We need the driven gear for a laser head that scans round on top of a drone.

It goes on the head's plastic spindle from below, up to a shoulder. From there down the spindle is 4.8 mm in diameter for 2.6 mm, with a flat 2.1 mm from its axis. The driving pinion is nylon: 12 teeth, module 0.5, 20° pressure angle, 2.6 mm thick, root radius 2.4 mm. It lies level with the keyed length, its axis 7.5 mm away. The head should turn at two thirds of the pinion's speed.

The peak torque at the head is 20 mN m, at 50 rpm, turning either way without end. The gears run dry and should be quiet. A position sensor reads the head directly, so a little backlash does no harm. 60,000 a year.

Two thirds of the speed at 7.5 mm centres, in module 0.5, means 18 teeth on a 9 mm pitch circle. I mould the wheel in acetal, which runs quietly and without grease on a nylon pinion.

It is as thick as the pinion, 2.6 mm. 20 mN m at 4.5 mm is 4.4 N on a tooth, or at most about 20 MPa at its root, well below what acetal stands.

The teeth are a little short, 0.425 mm above the pitch circle, which leaves 0.2 mm to the pinion's root. They are also thinned slightly, so that the pair has 0.1 mm of backlash and can't bind.

The bore copies the spindle's round and flat but is 0.09 mm smaller across. Pressed on, it stretches by about 2%, and 1.5 mm of material is left under the teeth. The flat carries the torque, so the press fit only stops play.

The part in CadQuery (millimetres):

```python
"""Turret wheel."""

import math
import cadquery as cq


def polar(r, degrees):
    return r * math.cos(math.radians(degrees)), r * math.sin(math.radians(degrees))


SPINDLE_D = 5
SPINDLE_FLAT = 2.1
MODULE = 0.5
WHEEL_TEETH = 18
GEAR_T = 2.6


def spindle_section(more=0.0):
    """A circle with a flat, which keys the wheel to the spindle."""
    r, flat = SPINDLE_D / 2 - 0.1 + more, SPINDLE_FLAT + more
    y = math.sqrt(r**2 - flat**2)
    return cq.Workplane("XY").moveTo(-flat, -y).threePointArc((r, 0), (-flat, y)).close()


def gear_outline(teeth):
    """Involute teeth, 20 degrees, with 0.1 of backlash in the pair."""
    pitch = MODULE * teeth / 2
    base, root, tip = polar(pitch, 20)[0], pitch - 1.25 * MODULE, pitch + 0.85 * MODULE

    def half_angle(r):
        involute = lambda at: math.degrees(math.sqrt((at / base) ** 2 - 1) - math.acos(base / at))
        return 90 / teeth - math.degrees(0.025 / pitch) + involute(pitch) - involute(max(r, base))

    gear = cq.Workplane("XY")
    for k in range(teeth):
        middle = 360 * k / teeth
        at = lambda r, flank: polar(r, middle + flank * half_angle(r))
        gear = gear.lineTo(*at(root, -1)) if k else gear.moveTo(*at(root, -1))
        gear = (
            gear.lineTo(*at(base, -1))
            .threePointArc(at((base + tip) / 2, -1), at(tip, -1))
            .lineTo(*at(tip, 1))
            .threePointArc(at((base + tip) / 2, 1), at(base, 1))
            .lineTo(*at(root, 1))
        )
    return gear.close()


def make_turret_wheel():
    wheel = gear_outline(WHEEL_TEETH).extrude(GEAR_T).rotate((0, 0, 0), (0, 0, 1), 45)
    return wheel.cut(spindle_section(-0.045).extrude(GEAR_T))


result = make_turret_wheel()
```
